People lean on wall-mounted hand dryers, and this part is what they lean on. It closes the top of a welded sheet-metal cover.

- Body below: a U of 1.21 mm 304 stainless sheet, 191.4 mm wide and 101 mm from wall to front, vertical front corners rounded 2.71 mm outside. It is welded to this part edge to edge.
- Rear: lies against the wall.
- Underneath: a stiffening rail, 180 mm wide, is spot welded on. Its flat runs from about 18 to 75 mm from the wall.
- Load: 200 N downward at the middle, without a lasting dent.
- No sharp edge or corner at front and sides; the weld must be easy to grind and brush.
- Room above the body's edge: 5 mm.
- Splash and disinfectant.
- 10,000 a year.

To weld and brush as one surface with the body, the top is the same 304 sheet, 1.21 mm thick.

Its front and side edges turn down through a 1.5 mm inside radius, 2.71 mm outside, like the body's corners. The rim ends exactly where the radius ends, so the part is only 2.71 mm high. That is a shallow pressing over a rounded punch, trimmed afterwards. The two front corners come out closed, where folded flaps would leave gaps to fill with weld. The seam falls on the start of the flat walls, where a belt can grind it flush.

The rear has no rim: the flat runs straight to the wall.

The 200 N load is the doubtful point. By estimate the sheet alone begins to yield at about that load. The rail doubles it over most of its width, so I keep the thin sheet and will load a welded cover before release.

The model, in FreeCAD:

```python
"""Cover top."""

import FreeCAD as App
import Part
from FreeCAD import Vector

WIDTH = 191.4
DEPTH = 101
T, BEND_R = 1.21, 1.5
EDGE_R = BEND_R + T


def cap(inset, skirt):
    """The cover's top as a solid, down from z = EDGE_R - inset."""
    width = WIDTH - 2 * inset
    front = -DEPTH + inset
    top = EDGE_R - inset
    box = Part.makeBox(
        width, DEPTH + skirt, skirt, Vector(-width / 2, front, top - skirt)
    )
    # the front corners and the top edges, except the one at the back
    edges = [
        e
        for e in box.Edges
        if e.BoundBox.ZMax > top - 0.1 and e.BoundBox.YMin < front + 0.1
    ]
    return box.makeFillet(EDGE_R - inset, edges)


envelope = Part.makeBox(WIDTH, DEPTH, EDGE_R, Vector(-WIDTH / 2, -DEPTH, 0))

result = cap(0, 10).cut(cap(T, 10)).common(envelope)
Part.show(result)
```
